- Top of a hydraulic vane rotator: hangs it from a fork and brings in all its oil.
- Datum: the stator's upper face, 105 mm in diameter, to be centred. An 8 mm dowel stands 6.5 mm out of it, at the front, 42.5 mm from the axis.
- Fork: 41 mm wide, on a 20 mm pin 95 mm up. Its cheeks have a 27 mm radius and swing at least 70° each way.
- Four G1/4 hose fittings, 22 mm across corners, on the front.
- Two turning lines feed vane chambers 45° either side of the front, 35 to 41 mm from the axis; two more chambers lie opposite, and get their oil from these through the stator. As a vane passes a chamber, the room behind it, which starts 21.5 mm from the axis, must open to that chamber.
- Two jaw lines feed a rotating 30 mm spigot, 52 mm high: one at its end, one through its side 39.5 mm up.
- Six M8 screws from below on a 116 mm circle; a hose guard bolts on at ±59 mm.
- 1 t hanging; 175 bar. 300 a year.

Lug, ports and swivel meet in one lump with oil ways through it, so I cast it in ductile iron, lug down, with 1.5° of draft on the body.

The lug is milled to 40 mm for the fork and bored 23 mm for two standard bushes. Its eye has a 28 mm radius, so 9.8 kN over 33 × 40 mm is only 7 MPa. The body stops 65 mm up, 3 mm under the fork's cheeks.

The four ports stand 28° apart on flats 50 mm from the axis, 24 mm between centres, which clears the fittings. From the outer two, 5 mm holes drop into the two front chambers. The inner two are drilled on at an 18° slant, one up to the spigot's end and one down to a ring gallery. A seal groove above the gallery keeps the two jaw lines apart, and one below keeps the gallery's oil out of the vane motor. Four shallow kidneys in the face join the room behind the vanes to the chambers.

The part in CadQuery (millimetres):

```python
"""Top cover."""

import math
import cadquery as cq

LEAD = 0.5  # lead-in chamfer
CORE = {6: 5, 8: 6.8}  # tap drills
PORT_D = 13.16
PORT_CORE = 11.8
PORT_THREAD, PORT_DEPTH = 16, 18.5  # the tap's tip and the drill, for the 12.5 of full thread of ISO 1179-1
OIL_WAY = 5
DRILL_POINT = 0.3  # of the diameter, at 118 degrees
BUSH_D = 23
NIPPLE_THREAD = 6
STATOR_D = 105
FLANGE_D, FLANGE_T, PILOT = 134, 23, 3  # the stator is a transition fit in the pilot, and lines the spigot's bore up
FLANGE_BACK = FLANGE_T - PILOT
DRAFT, CAST_R = 1.5, 3
SCREW_CIRCLE = 116
SCREW_COUNT = 6
SCREW_D = 8
SCREW_THREAD = 17
SCREW_DRILLED = 20
FACE_RING_D = 98
FACE_GROOVE_W = 3
FACE_GROOVE_DEPTH = 1.5
DOWEL_R = 42.5
DOWEL_HOLE = 8.2
DOWEL_DEPTH = 7
CHAMBER_PORT = 45
CHAMBERS = [turn + side * CHAMBER_PORT for turn in (0, 180) for side in (-1, 1)]
KIDNEY_R, KIDNEY_ARC, KIDNEY_REACH, KIDNEY_W, KIDNEY_DEPTH = 23, 16, 36, 4, 3
SWIVEL_D = 30
SWIVEL_DEPTH = 59
SWIVEL_LEAD = 1
SWIVEL_SEALS, SWIVEL_SEAL_D, SWIVEL_SEAL_W = (32, 47), 37.5, 3.2  # housings of 30 mm rotary glide rings
GALLERY_Z, GALLERY_D, GALLERY_W = sum(SWIVEL_SEALS) / 2, 36, 6
DOME_D, DOME_H, PORT_BOSS_D, PORT_BOSS_Y = 90, 65, 96, -8
LUG_Z, LUG_R, LUG_W, LUG_CAST_W = 95, 28, 40, 47
WING_X, WING_SHOULDER, LUG_DRAFT = 49, (38, 47), 1.2
LUG_OUTLINE = [(0, LUG_Z, LUG_R), (-WING_SHOULDER[0], WING_SHOULDER[1], 10), (0.5 - WING_X, 1, 1), (WING_X - 0.5, 1, 1), (*WING_SHOULDER, 10)]
LUG_NIPPLE_ANGLE, LUG_NIPPLE_THREAD = 20, 8
PORT_Z, PORT_FACE_R, PORT_FACE_FROM = 47, 50, 26
PORTS = (-42, -14, 14, 42)  # angles: turn left, open, shut, turn right
FEED_R, SWIVEL_WAY_SLOPE = 35, 18
SEAT_X, SEAT_W, SEAT_Z, SEAT_R = 50.5, 32, 18, 6
EAR_SCREW_X = 59


def polar(radius, degrees):
    return radius * math.cos(math.radians(degrees)), radius * math.sin(math.radians(degrees))


def from_front(radius, degrees):
    """A place on the rotator, by its angle from the front."""
    return polar(radius, degrees - 90)


def tangent_outline(workplane, arcs):
    """The outline around arcs (x, y, radius) that are taken anticlockwise and joined by tangents."""
    pairs = list(zip(arcs, arcs[1:] + arcs[:1]))
    headings = [math.atan2(b[1] - a[1], b[0] - a[0]) - math.asin((b[2] - a[2]) / math.dist(a[:2], b[:2])) for a, b in pairs]

    def touch(arc, heading):
        return arc[0] + arc[2] * math.sin(heading), arc[1] - arc[2] * math.cos(heading)

    outline = workplane.moveTo(*touch(arcs[0], headings[-1]))
    for k, (arc, following) in enumerate(pairs):
        into, out = headings[k - 1], headings[k]
        middle = into + (out - into) % (2 * math.pi) / 2
        outline = outline.threePointArc(touch(arc, middle), touch(arc, out)).lineTo(*touch(following, out))
    return outline.close()


def rims(part, diameter, height):
    """The round edges of that diameter about the z axis, at that height."""
    return part.edges("%CIRCLE").filter(
        lambda e: abs(2 * e.radius() - diameter) < 0.01 and (e.Center() - cq.Vector(0, 0, height)).Length < 0.01
    )


def groove(floor_d, rim_d, start, width):
    """A ring groove about the z axis."""
    return cq.Workplane("XY", origin=(0, 0, start)).circle(max(floor_d, rim_d) / 2).circle(min(floor_d, rim_d) / 2).extrude(width)


def blind_hole(place, d, depth):
    """Drills down from the place, and leaves the drill's point."""
    drill = (
        cq.Workplane("XZ")
        .polyline([(0, 0), (0, -depth - DRILL_POINT * d), (d / 2, -depth), (d / 2, 0)])
        .close()
        .revolve(360, (0, 0), (0, 1))
    )
    return cq.Workplane(obj=drill.val().moved(place))


SCREW_PLACES = [from_front(SCREW_CIRCLE / 2, k * 360 / SCREW_COUNT) for k in range(SCREW_COUNT)]
DOWEL_PLACE = from_front(DOWEL_R, 0)


def turned(axis, degrees):
    return cq.Location((0, 0, 0), axis, degrees)


def port_place(angle, height=PORT_Z):
    """On the port's face: z points out of it and x down."""
    return turned((0, 0, 1), angle - 90) * cq.Location((PORT_FACE_R, 0, height)) * turned((0, 1, 0), 90)


def swivel_way(angle, side, into_d):
    """The mouth and the depth of a slanting drilling, through the middle of a port into a room of that diameter."""
    middle = cq.Location((0, 0, PORT_DEPTH / 2))
    mouth = port_place(angle) * cq.Location((0, 0, -PORT_DEPTH / 2)) * turned((0, 1, 0), side * SWIVEL_WAY_SLOPE) * middle
    return mouth, round((PORT_FACE_R - into_d / 2 + 1) / math.cos(math.radians(SWIVEL_WAY_SLOPE)))


SWIVEL_WAYS = [swivel_way(PORTS[1], 1, SWIVEL_D), swivel_way(PORTS[2], -1, GALLERY_D)]
LUG_NIPPLE = cq.Location((0, 0, LUG_Z)) * turned((0, 1, 0), LUG_NIPPLE_ANGLE - 90) * cq.Location((0, 0, LUG_R))


def top_cover_casting():
    foot_y, top_z = (LUG_CAST_W + 1) / 2, LUG_Z + LUG_R + 1
    top_y = foot_y - top_z * math.tan(math.radians(LUG_DRAFT))
    drafted = (
        cq.Workplane("YZ", origin=(-FLANGE_D, 0, 0))
        .polyline([(-foot_y, 0), (foot_y, 0), (top_y, top_z), (-top_y, top_z)])
        .close()
        .extrude(2 * FLANGE_D)
    )
    lug = (
        tangent_outline(cq.Workplane("XZ", origin=(0, LUG_CAST_W, 0)), LUG_OUTLINE)
        .extrude(2 * LUG_CAST_W)
        .intersect(drafted)
    )
    dome = (
        tangent_outline(
            cq.Workplane("XY", origin=(0, 0, FLANGE_BACK)),
            [(0, 0, DOME_D / 2), (0, PORT_BOSS_Y, PORT_BOSS_D / 2)],
        )
        .extrude(DOME_H - FLANGE_BACK, taper=DRAFT)
        .faces(">Z")
        .edges()
        .fillet(CAST_R)
    )
    cover = (
        cq.Workplane("XY", origin=(0, 0, -PILOT))
        .circle(FLANGE_D / 2)
        .extrude(FLANGE_T, taper=DRAFT)
        .faces(">Z")
        .edges()
        .fillet(CAST_R)
        .union(dome)
        .union(lug)
    )
    foot = cover.faces("|Z").filter(lambda f: abs(f.Center().z - FLANGE_BACK) < 0.01).val()
    return cover.newObject(foot.innerWires()[0].Edges()).fillet(CAST_R)


def kidney():
    """On each ramp, the room behind a vane is open to the chamber before it: the vane is balanced, and its springs can lift it.
    On the dwells that room is shut, and the oil in it holds the vane out."""
    inner, outer, end = KIDNEY_R - KIDNEY_W / 2, KIDNEY_R + KIDNEY_W / 2, KIDNEY_ARC / 2
    middle = (KIDNEY_R + KIDNEY_REACH) / 2 + KIDNEY_W / 8
    reach = cq.Workplane("XY").center(middle, 0).slot2D(2 * (KIDNEY_REACH - middle) + KIDNEY_W, KIDNEY_W).extrude(KIDNEY_DEPTH)
    return (
        cq.Workplane("XY")
        .moveTo(*polar(outer, -end))
        .threePointArc((outer, 0), polar(outer, end))
        .tangentArcPoint(polar(inner, end), relative=False)
        .threePointArc((inner, 0), polar(inner, -end))
        .tangentArcPoint(polar(outer, -end), relative=False)
        .close()
        .extrude(KIDNEY_DEPTH)
        .union(reach)
    )


cover = top_cover_casting()
for side in (-1, 1):  # the lug's cheeks, and the seats of the guard
    cheek = cq.Workplane("XY", origin=(0, side * (LUG_W + FLANGE_D) / 2, DOME_H)).box(
        FLANGE_D, FLANGE_D, LUG_Z, centered=(True, True, False)
    )
    seat = (
        cq.Workplane("XY", origin=(side * (SEAT_X + SEAT_W), 0, SEAT_Z))
        .rect(2 * SEAT_W, SEAT_W)
        .extrude(DOME_H)
        .edges("|Z")
        .fillet(SEAT_R)
    )
    cover = cover.cut(cheek).cut(seat)
for angle in PORTS:
    port_face = (
        cq.Workplane(cq.Plane(port_place(angle, PORT_FACE_FROM)))
        .center(-DOME_H / 2, 0)
        .box(DOME_H, DOME_D, FLANGE_T, centered=(True, True, False))
    )
    thread = cq.Workplane(cq.Plane(port_place(angle))).circle(PORT_D / 2).extrude(-PORT_THREAD)
    cover = cover.cut(port_face).cut(thread).cut(blind_hole(port_place(angle), PORT_CORE, PORT_DEPTH))
for mouth, depth in SWIVEL_WAYS:  # up to the swivel's end, and down to its gallery
    cover = cover.cut(blind_hole(mouth, OIL_WAY, depth))
for angle in PORTS[::3]:  # to the vane chambers
    feed = cq.Location((*from_front(FEED_R, angle), 0), (1, 0, 0), 180)
    cover = cover.cut(blind_hole(feed, OIL_WAY, PORT_Z))
cover = cover.cut(cq.Workplane("XY").circle(STATOR_D / 2).extrude(-PILOT))
cover = cover.cut(cq.Workplane("XY").circle(SWIVEL_D / 2).extrude(SWIVEL_DEPTH))
cover = rims(cover, STATOR_D, -PILOT).chamfer(LEAD)
cover = rims(cover, SWIVEL_D, 0).chamfer(SWIVEL_LEAD)
cover = cover.cut(groove(GALLERY_D, SWIVEL_D - 1, GALLERY_Z - GALLERY_W / 2, GALLERY_W))
for z in SWIVEL_SEALS:
    cover = cover.cut(groove(SWIVEL_SEAL_D, SWIVEL_D - 1, z - SWIVEL_SEAL_W / 2, SWIVEL_SEAL_W))
cover = cover.cut(groove(FACE_RING_D - FACE_GROOVE_W, FACE_RING_D + FACE_GROOVE_W, 0, FACE_GROOVE_DEPTH))
for angle in CHAMBERS:
    cover = cover.cut(kidney().rotate((0, 0, 0), (0, 0, 1), angle - 90))
cover = cover.cut(cq.Workplane("XY").moveTo(*DOWEL_PLACE).circle(DOWEL_HOLE / 2).extrude(DOWEL_DEPTH))
screws = cq.Workplane("XY", origin=(0, 0, -PILOT)).pushPoints(SCREW_PLACES)
cover = cover.cut(screws.circle(SCREW_D / 2).extrude(SCREW_THREAD))
cover = cover.cut(screws.circle(CORE[SCREW_D] / 2).extrude(SCREW_DRILLED))
cover = cover.cut(
    cq.Workplane("XY", origin=(0, 0, -PILOT))
    .pushPoints([(-EAR_SCREW_X, 0), (EAR_SCREW_X, 0)])
    .circle(SCREW_D / 2)
    .extrude(PILOT + FLANGE_T)
)
cover = cover.cut(cq.Workplane("XZ", origin=(0, LUG_W, LUG_Z)).circle(BUSH_D / 2).extrude(2 * LUG_W))
cover = cover.cut(
    cq.Workplane(cq.Plane(LUG_NIPPLE)).circle(NIPPLE_THREAD / 2).extrude(LUG_NIPPLE_THREAD, both=True)
)
cover = cover.cut(blind_hole(LUG_NIPPLE, CORE[NIPPLE_THREAD], LUG_R))

result = cover
```
